This plate closes the pedestal of a bench force tester and is clamped between the column above and two supports below. Take the lifting screw's axis on the upper face as datum, x to the right, y to the back.
The column's bearing retainer, 38 mm across, hangs into the plate on the axis and should centre the column. M6 ties pass at (±28, -3) and (±28, 40). The column's foot has M4 threads at (±36.75, 4.5). The supports are 12 mm wide, centred on x = ±28 from y = -9.5 to 46.5, and take 4 mm dowels at (-28, 9.5) and (28, 27.5). Side plates stand 160 mm apart, with M4 screws at y = -38 and 42, 5 mm below the upper face. The front plate takes M4 screws from above at (±60, -38). Two M10 x 1 cable glands go at (-60, 24) and (-60, -1), and an M12 x 1 socket at (71, 28). The column brings 490 N and 74 N m; 100 a year.

Nearly everything here is a hole position, so I mill the part from 10 mm 6061 plate, 160 x 90 mm. Ten millimetres puts the side screws at mid-thickness, where an M4 thread has 3 mm of metal above and below it.

The central bore is 38.05 mm, close enough on the 38 mm retainer to centre the column. The ties pass through 6.6 mm clearance holes, and the clamped stack, not the plate's bending, carries the column's moment.

The column's two M4 screws come from below, and the supports' upper faces overlap their heads. These are therefore counterbored 4.4 mm deep, or the plate wouldn't seat. The dowels are pressed into the underside in 3.98 mm holes, 6 mm deep. The front's screws are counterbored from above. The gland and socket holes go straight through. Anodising is masked where bare metal is needed.

The model, in build123d:

```python
"""Pedestal top. Origin: where the ball screw's axis meets the upper face."""

import math
from build123d import *

DOWN = (0, 0, -1)
LEFT = (-1, 0, 0)
RIGHT = (1, 0, 0)
BACK = (0, 1, 0)
HANGING = (Align.CENTER, Align.CENTER, Align.MAX)


def pair(a, b):
    return [(-a, b), (a, b)]


def four(a, b, middle=0):
    return pair(a, middle - b) + pair(a, middle + b)


PITCH = {2.5: 0.45, 3: 0.5, 4: 0.7, 5: 0.8, 6: 1, 10: 1, 12: 1}  # M10 and M12 are fine threads
CLEARANCE = {2.5: 2.9, 3: 3.4, 4: 4.5, 5: 5.5, 6: 6.6}
COUNTERBORE = {3: (6, 3.5), 4: (8, 4.4), 5: (9.5, 5.5), 6: (11, 7)}  # diameter, depth
THREAD_DEPTH = {2.5: 5, 3: 8, 4: 11.5, 5: 13, 6: 12}  # blind holes
CHIP_ROOM = 3  # pitches drilled past the thread
DRILL_POINT = 140
EDGE, LEAD_IN = 0.5, 0.3
DOWEL_D = 4
DOWEL_DEPTH = 6
DOWEL_TIGHT = 3.98
REAM_STOCK, REAM_SHORT = 0.2, 0.5
PLATE_T = 10
PED_W, PED_D, PED_H, PED_Y = 180, 90, 75, 25
PED_IN = PED_W - 2 * PLATE_T
MID_PLATE = PLATE_T / 2
SIDE_TO_TOP = [(y, PED_H - MID_PLATE) for y in (MID_PLATE, PED_D - MID_PLATE)]
TOP_SCREW_X = 60
SCREW_Y = 68  # the ball screw's axis; the column's pieces are measured from it
GLANDS = [(-60, 24), (-60, -1)]  # M10 x 1
SOCKET_AT = (71, 28)  # M12 x 1
TIE_X, TIE_FRONT, TIE_BACK = 28, -3, 40  # four M6 bolts tie base, supports, top plate and column
TIES = pair(TIE_X, TIE_FRONT) + pair(TIE_X, TIE_BACK)
SUPPORT_Y = (TIE_FRONT + TIE_BACK) / 2
SUPPORT_DOWEL = 9
SUPPORT_DOWELS = four(TIE_X, SUPPORT_DOWEL, SUPPORT_Y)
TOP_DOWELS = SUPPORT_DOWELS[::3]  # in the left support's slot and the right one's hole
BODY_W = 80
BODY_WALL = 6.5
WALL_X = (BODY_W - BODY_WALL) / 2
WALL_SCREWS = pair(WALL_X, 4.5)
RETAINER_D = 38
PILOT_PLAY = 0.05
TOP_Y = PED_Y - SCREW_Y  # the top plate's front edge from the screw's axis
TOP_SCREWS = pair(TOP_SCREW_X, TOP_Y + MID_PLATE)
TOP_EDGE_SCREWS = [(TOP_Y + y, -MID_PLATE) for y, _ in SIDE_TO_TOP]


def on_x(x, pattern):
    return [(x, y, z) for y, z in pattern]


def on_z(z, pattern):
    return [(x, y, z) for x, y in pattern]


def facing(way, points, origin=(0, 0, 0)):
    """A place at each point whose z axis points that way."""
    return [Plane(Vector(p) + Vector(origin), x_dir=BACK if way[0] else RIGHT, z_dir=way).location for p in points]


def tap_drill(d):
    return round(d - PITCH[d], 2)


def drilled(d, depth):
    """A blind hole with the drill's point."""
    Cylinder(d / 2, depth, align=HANGING, mode=Mode.SUBTRACT)
    with Locations((0, 0, -depth)):
        Cone(0, d / 2, d / 2 / math.tan(math.radians(DRILL_POINT / 2)), align=HANGING, mode=Mode.SUBTRACT)


def bored(d, depth, lead_in=0):
    Cylinder(d / 2, depth, align=HANGING, mode=Mode.SUBTRACT)
    if lead_in:
        Cone(d / 2, d / 2 + lead_in, lead_in, align=HANGING, mode=Mode.SUBTRACT)


def tapped(d, depth=None, room=CHIP_ROOM):
    depth = depth or THREAD_DEPTH[d]
    drilled(tap_drill(d), depth + room * PITCH[d])
    bored(d, depth, LEAD_IN)


def counterbored(d, through, depth=None):
    bored(CLEARANCE[d], through)
    bored(COUNTERBORE[d][0], depth or COUNTERBORE[d][1], LEAD_IN)


def dowel_hole(d=DOWEL_TIGHT):
    drilled(DOWEL_D - REAM_STOCK, DOWEL_DEPTH + REAM_SHORT)
    bored(d, DOWEL_DEPTH, LEAD_IN)


def blank(outline, thickness, plane=Plane.XY, edge=EDGE):
    """A plate from plane along its normal, with the edges of both faces broken."""
    with BuildPart() as plate:
        extrude(plane * outline, thickness, dir=plane.z_dir)
        faces = plate.faces().filter_by(plane)
        chamfer([e for f in faces for e in f.outer_wire().edges()], edge)
    return plate.part


def oblong(x0, x1, y0, y1):
    """A rectangle with broken corners."""
    with BuildSketch() as outline:
        with Locations(((x0 + x1) / 2, (y0 + y1) / 2)):
            Rectangle(x1 - x0, y1 - y0)
        chamfer(outline.vertices(), EDGE)
    return outline.sketch


with BuildPart() as top:
    add(blank(oblong(-PED_IN / 2, PED_IN / 2, TOP_Y, TOP_Y + PED_D), PLATE_T, Plane.XY.offset(-PLATE_T)))
    bored(RETAINER_D + PILOT_PLAY, PLATE_T, EDGE)  # centres the column by its bearing retainer
    with Locations(on_z(0, TOP_SCREWS)):
        counterbored(4, PLATE_T)
    with Locations(on_z(0, TIES)):
        bored(CLEARANCE[6], PLATE_T)
    with Locations(on_z(0, GLANDS)):
        bored(10, PLATE_T, LEAD_IN)
    with Locations(SOCKET_AT):
        bored(12, PLATE_T, LEAD_IN)
    with Locations(facing(DOWN, on_z(-PLATE_T, WALL_SCREWS))):
        counterbored(4, PLATE_T)
    with Locations(facing(DOWN, on_z(-PLATE_T, TOP_DOWELS))):
        dowel_hole()
    with Locations(facing(LEFT, on_x(-PED_IN / 2, TOP_EDGE_SCREWS)) + facing(RIGHT, on_x(PED_IN / 2, TOP_EDGE_SCREWS))):
        tapped(4)

result = top.part
```
